Three upright posts guide the lifting plate of a shelf carrier, which makes 6,000 posts a year. Each hangs from the underside of a 12 mm plate with a 16 mm hole, and slides in a self-aligning ball bush of 25 mm bore and 59 mm length. With the plate down, the bush's top lies 1 mm below it. The plate rises 60 mm, and a mechanical stop must act 1 mm later. End washers of 35 x 5 mm with M10 screws are available for both ends; the lower washer may meet the bush as that stop. Stopping the carrier puts up to 740 N sideways on the three posts together, and the lift drive can pull 25 kN against the three stops. The posts work indoors, in dust.

Balls run straight on the post, so its surface has to be hard and ground. I cut it from 25 mm hardened shaft and turn only the ends.

The length below the plate follows from the bush: 1 + 59 + 60 + 1 = 121 mm. The bush is then full of shaft over the whole stroke, and the lower washer meets it 1 mm past the top.

At full height the plate is 90.5 mm above the bush's middle. If one post took all 740 N, it would bend at 740 x 90.5 / 1,534 = 44 MPa. The upper screw must then clamp with at least 740 x 90.5 / 12 = 5.6 kN to keep the post from tipping about its shoulder's edge.

The upper end steps down to a pilot just under 16 mm, 11.5 mm long. It ends 0.5 mm short of the plate's top, so the washer clamps the plate and not the post. Both ends have M10 threads 22 mm deep. A third of the stop load, 8.3 kN, puts 144 MPa on an M10 screw.

The part in build123d (millimetres):

```python
"""Guide post."""

from build123d import *

STROKE, OVERRUN = 60, 1
PLATE_Z = 190
PLATE_T = 12
POST_D = 25
POST_PILOT = 16
GUIDE_L = 59
POST_FOOT_Z = PLATE_Z - OVERRUN - GUIDE_L - STROKE - OVERRUN
FIT = 0.04  # comes off each pilot
CUT = Mode.SUBTRACT


def turned(points):
    """The solid that an outline of (r, z) sweeps about z."""
    with BuildPart() as part:
        with BuildSketch(Plane.XZ):
            Polygon(*points, align=None)
        revolve(axis=Axis.Z)
    return part.part


def rods(points, d, z0, z1):
    """Rounds along z at each (x, y)."""
    return [Solid.make_cylinder(d / 2, z1 - z0, Plane((x, y, z0))) for x, y in points]


POST_L, POST_THREAD = PLATE_Z - POST_FOOT_Z, 22

r, pilot, top = POST_D / 2, (POST_PILOT - FIT) / 2, POST_L + PLATE_T - 0.5
with BuildPart() as post:
    add(turned([(0, 0), (r - 0.5, 0), (r, 0.5), (r, POST_L - 0.5), (r - 0.5, POST_L), (pilot, POST_L), (pilot, top - 1), (pilot - 1, top), (0, top)]))
    add(rods([(0, 0)], 10, 0, POST_THREAD) + rods([(0, 0)], 10, top - POST_THREAD, top), mode=CUT)

result = post.part
```
